- Lower half of the case round a mains LED driver in a ceiling light; it also fixes the driver's height.
- Datum: centre of the canopy's inside floor.
- It sits on two nuts whose tops are at 6.9 mm, round M10 nipples at (0, ±41). A steel plate's upper face lies at 2.0 mm.
- The circuit board, 73.8 x 59.8 x 1.6 mm, hangs parts down, with that face at 25.5 mm. Two 2.2 x 9.5 mm tapping screws come from above at (-33, -26) and (25.9, 24.8).
- A converter of 33.6 x 57.6 mm, centred at (-3, 0), reaches down from the board to a soft heat pad, 3 mm above the floor. The pad pushes it up with as much as 55 N.
- The case's upper half meets this part at 8.4 mm. Two bushings, screwed onto the nipples from above, clamp the ears of both halves to the nuts.
- It surrounds 120 V parts at about 55 °C and must not feed a fire.
- 20,000 a year, from a mould that opens in one straight line.

The pad pushes the converter and board upward, so the board has to be screwed down rather than trapped. Two bosses rise from the tray to the board's face, 17.1 mm above the rim. Ears 1.5 mm thick rest on the nuts and put that rim at 8.4 mm, so the bosses' tops come to 25.5 mm. A tray 6.4 mm deep lies at 2.0 mm, right on the steel plate with no gap, so over a thin nut its ears hang free and the bushings bend them. A nut can be 0.3 mm thin and the moulding 0.1 mm too deep, 0.4 mm together. I therefore make the tray 5.9 mm deep, which puts its underside at 2.5 mm, 0.5 mm clear of the plate.

The bosses are 5 mm across at the top, with a 1.8 mm pilot, 8.5 mm deep, for the 7.9 mm of screw below the board. A solid boss of that height would sink and cool slowly. I core it from below with a 3.2 mm bore, which leaves walls of about 1.3 mm, close to the tray's 1.5.

A window of 35 x 58.6 mm lets the converter through with at least 0.5 mm all round.

The material is flame-retardant polycarbonate, which stays stiff at 55 °C. The tray is 78 x 64 mm, parted at its rim, with 1 degree of draft on the walls, so everything leaves the mould in one pull.

The part in OpenSCAD (millimetres):

```openscad
/* Driver tray. The board is screwed to its two bosses; the converter reaches through its window to the pad.
z = 0 is the tray's rim, 8.4 mm above the canopy's inside floor. */

$fn = 96;
eps = 0.01;

POST_PITCH = 82;
POST_YS = [POST_PITCH / 2, -POST_PITCH / 2];
NIPPLE_HOLE = 10.3;
WASHER_T = 0.9;
LAMP_NUT_H = 4;
PLATE_T = 2;
CASE_L = 78;
CASE_W = 64;
CASE_R = 3;
CASE_WALL = 1.5;
DRAFT = 1;
RIM_H = WASHER_T + LAMP_NUT_H + CASE_WALL;  // from the steel plate up to the rim; the ears lie on the lamp nuts
FLOOR_GAP = 0.5;  // keeps the floor off the plate, even over a thin nut
TRAY_H = RIM_H - FLOOR_GAP;
EAR_W = 17;
ROOT_R = 0.4;
CONVERTER = [33.6, 57.6, 22.5];
CONVERTER_X = -3;
WINDOW = [35, 58.6];
GAP_PAD_SQUEEZED = 3;
BOARD_DEPTH = GAP_PAD_SQUEEZED + CONVERTER[2] - PLATE_T - RIM_H;  // from the tray's rim up to the board's lower face
BOARD_SCREWS_AT = [[-33, 26], [25.9, -24.8]];
BOSSES_AT = [for (p = BOARD_SCREWS_AT) [p[0], -p[1]]];
BOSS_D = 5;
BOSS_BORE = 3.2;
PILOT_D = 1.8;
PILOT_L = 8.5;

// A fillet between a level face and a drafted wall, from the face to the wall; their corner is at [0, 0].
function fillet_arc(r, n = 24) = [
    for (i = [0:n])
        let (a = 90 - (90 - DRAFT) * i / n)
        r * [1 / cos(DRAFT) - tan(DRAFT) - cos(a), 1 - sin(a)]
];

// A drafted block that hangs from z = 0, with round corners and a filleted bottom; it rises over z = 0 by "over".
module drafted_block(l, w, r, height, fillet_r, over = 0) {
    bottom_r = r - height * tan(DRAFT);
    profile = concat(
        [[0, -height]],
        [for (p = fillet_arc(fillet_r)) [bottom_r - p[0], p[1] - height]],
        [[r + over * tan(DRAFT), over], [0, over]]
    );
    hull()
        for (x = [-1, 1] * (l / 2 - r), y = [-1, 1] * (w / 2 - r))
            translate([x, y, 0])
                rotate_extrude()
                    polygon(profile);
}

module ears(ear) {
    translate([0, 0, -ear])
        linear_extrude(ear)
            difference() {
                hull()
                    for (y = POST_YS)
                        translate([0, y])
                            circle(d = EAR_W);
                for (y = POST_YS)
                    translate([0, y])
                        circle(d = NIPPLE_HOLE);
            }
}

// The fillets under the ears, along the case's walls.
module ear_roots(ear) {
    arc = fillet_arc(ROOT_R);
    for (turn = [0, 180])
        rotate([0, 0, turn])
            translate([0, CASE_W / 2 - ear * tan(DRAFT), -ear])
                rotate([90, 0, 90])
                    linear_extrude(EAR_W, center = true)
                        polygon(concat(
                            [[-ROOT_R, eps], [arc[0][0], eps]],
                            [for (p = arc) [p[0], -p[1]]],
                            [[-ROOT_R, -ROOT_R]]
                        ));
}

// A shell that hangs from its rim at z = 0, with an ear for each nipple.
module case_half(height, ear) {
    difference() {
        union() {
            drafted_block(CASE_L, CASE_W, CASE_R, height, 1.5 * CASE_WALL);
            ears(ear);
            ear_roots(ear);
        }
        drafted_block(
            CASE_L - 2 * CASE_WALL, CASE_W - 2 * CASE_WALL, CASE_R - CASE_WALL,
            height - CASE_WALL, CASE_WALL / 2, over = eps
        );
    }
}

module boss_bores() {
    bore_l = TRAY_H + BOARD_DEPTH - PILOT_L;
    for (p = BOSSES_AT)
        translate([p[0], p[1], -TRAY_H - eps])
            cylinder(
                h = bore_l + eps,
                r1 = BOSS_BORE / 2 + eps * tan(DRAFT),
                r2 = BOSS_BORE / 2 - bore_l * tan(DRAFT)
            );
}

module bosses() {
    boss_h = BOARD_DEPTH + TRAY_H - CASE_WALL;
    root_r = BOSS_D / 2 + boss_h * tan(DRAFT);
    // filleted where the bosses stand on the floor
    arc = fillet_arc(ROOT_R);
    profile = concat(
        [[0, -eps], [root_r + arc[0][0], -eps]],
        [for (p = arc) [root_r + p[0], p[1]]],
        [[BOSS_D / 2, boss_h], [0, boss_h]]
    );
    for (p = BOSSES_AT)
        translate([p[0], p[1], CASE_WALL - TRAY_H])
            rotate_extrude()
                polygon(profile);
}

module pilots() {
    for (p = BOSSES_AT)
        translate([p[0], p[1], BOARD_DEPTH - PILOT_L - eps])
            cylinder(
                h = PILOT_L + 2 * eps,
                r1 = PILOT_D / 2 - (PILOT_L + eps) * tan(DRAFT / 2),
                r2 = PILOT_D / 2 + eps * tan(DRAFT / 2)
            );
}

module window() {
    translate([CONVERTER_X, 0, -TRAY_H - eps])
        linear_extrude(TRAY_H + eps)
            offset(r = CASE_WALL)
                offset(delta = -CASE_WALL)
                    square(WINDOW, center = true);
}

module tray() {
    difference() {
        union() {
            case_half(TRAY_H, CASE_WALL);
            bosses();
        }
        boss_bores();
        pilots();
        window();
    }
}

tray();
```
